A robot's 1.8 kg head hangs on two of these, one at each side, and nods about a level axis; 2,000 are needed a year. Each fits a 12 mm pivot stem and lies against a 28 mm face 50 mm from the robot's mid-plane, clear of a fixed neck that reaches 46 mm, and it carries a flat plate in the head whose near face is 73 mm from the axis, with M4 threads 66 mm from the mid-plane and 15 mm to either side of the axis. On one side a clutch grips both faces with 500 N and passes up to 3 N m, and the other side holds an M4 stop screw that takes 83 N, 29.5 mm from the axis toward the plate and 20.7 mm along it.

This is a bracket with one bend, so I cut it from 3 mm 5052 aluminium and fold it with a 3 mm inside radius. The foot turns outward, away from the neck, where a driver reaches its two screws.

The upper end is rounded and about 32 mm wide. It ends 13.7 mm above the pivot's middle, so it backs the 28 mm clutch face but for a sliver 0.3 mm high at the top, under 1% of the face, which the clutch can spare. The pivot hole is 12.2 mm. Toward the foot the arm widens to 56 mm.

The clutch's 3 N m ends in two screws 30 mm apart, so each takes 100 N. They sit 14.5 mm out from the upright's middle, which bends half the foot with 1,450 N mm. Over 28 × 3²/6 = 42 mm³ that is 35 MPa, far below yield.

The 4.2 mm hole for the stop screw is in every piece. Turned half round, the same arm serves the other side, where that hole stays empty.

CAD program (build123d, mm):

```python
"""Carrier arm, drawn with its foot down.

The origin is on the pivot axis at the robot's mid-plane, and y runs out along the axis.
In the robot, z points to the back of the head. x points up its face on the stop screw's side, and down it on the clutch's.
"""

import math
from build123d import *

UP = (0, 0, 1)
BACK = (1, 0, 0)
LEFT = (0, -1, 0)
SIDES = (1, -1)
CLEAR = {2.2: 2.5, 2.9: 3.4, 3: 3.4, 3.5: 4, 4: 4.5, 5: 5.5, 6: 6.6, 10: 11}  # clearance holes by screw
DRAFT = 0.7
PLATE_U = -76
SHEET = 3
TILT_BEARING = (12, 21, 5)
CARRIER_Y = 50
CARRIER_T = 3
TILT_STOP_R = 36
STOP_DROP = 35
CARRIER_W = 56
CARRIER_SCREWS = [(v, y) for v in (-15, 15) for y in (-66, 66)]
ACROSS = Plane((0, 0, 0), BACK, LEFT)  # side view: a sketch's x lies along x, its y along z


def peg(point, axis, length, d, draft=DRAFT):
    """A drafted pin that is d across at the point and grows along the axis."""
    plane = Plane(point, z_dir=axis)
    return Solid.make_cone(d / 2, d / 2 + length * math.tan(math.radians(draft)), length, plane) if draft else Solid.make_cylinder(d / 2, length, plane)


def bore(point, axis, length, d):
    return peg(point, axis, length, d, 0)


def folded(points, t, r):
    """The section of sheet that is bent square at the corners of its middle line."""
    ways = [(Vector(b) - Vector(a)).normalized() for a, b in zip(points, points[1:])]
    normals = [Vector(-w.Y, w.X) for w in ways]
    shifts = [normals[0], *(a + b for a, b in zip(normals, normals[1:])), normals[-1]]
    sides = [[Vector(p) + s * side * t / 2 for p, s in zip(points, shifts)] for side in SIDES]
    face = Face(Wire.make_polygon([*sides[1], *sides[0][::-1]]))
    for k in range(1, len(points) - 1):
        inner = 0 if ways[k - 1].cross(ways[k]).Z > 0 else 1
        for corner, radius in ((sides[inner][k], r), (sides[1 - inner][k], r + t)):
            face = face.fillet_2d(radius, [face.vertices().sort_by_distance(corner)[0]])
    return face


def holes(points, d):
    """Round holes in the sketch at hand."""
    with Locations(*points):
        Circle(d / 2, mode=Mode.SUBTRACT)


STOP_AT = tuple(Vector(0, -TILT_STOP_R).rotate(Axis.Z, -STOP_DROP))[:2]  # x, z of the stop screw

foot, side, half = PLATE_U + SHEET + CARRIER_T / 2, CARRIER_Y + CARRIER_T / 2, CARRIER_W / 2
with BuildPart() as arm:
    with BuildSketch(Plane.YZ):
        add(folded([(side, 20), (side, foot), (CARRIER_SCREWS[-1][1] + 9, foot)], CARRIER_T, CARRIER_T))
    extrude(amount=half, both=True)
    with BuildSketch(ACROSS):
        with BuildLine():
            Polyline((16, 0), (half, -24), (half, foot - 2), (-half, foot - 2), (-half, -24), (-16, 0))
            RadiusArc((-16, 0), (16, 0), 16.2)
        make_face()
        holes([(0, 0)], TILT_BEARING[0] + 0.2)
        holes([STOP_AT], 4.2)
    extrude(amount=100, both=True, mode=Mode.INTERSECT)
    add([bore((v, y, foot - CARRIER_T), UP, 2 * CARRIER_T, CLEAR[4]) for v, y in CARRIER_SCREWS if y > 0], mode=Mode.SUBTRACT)

result = arm.part
```
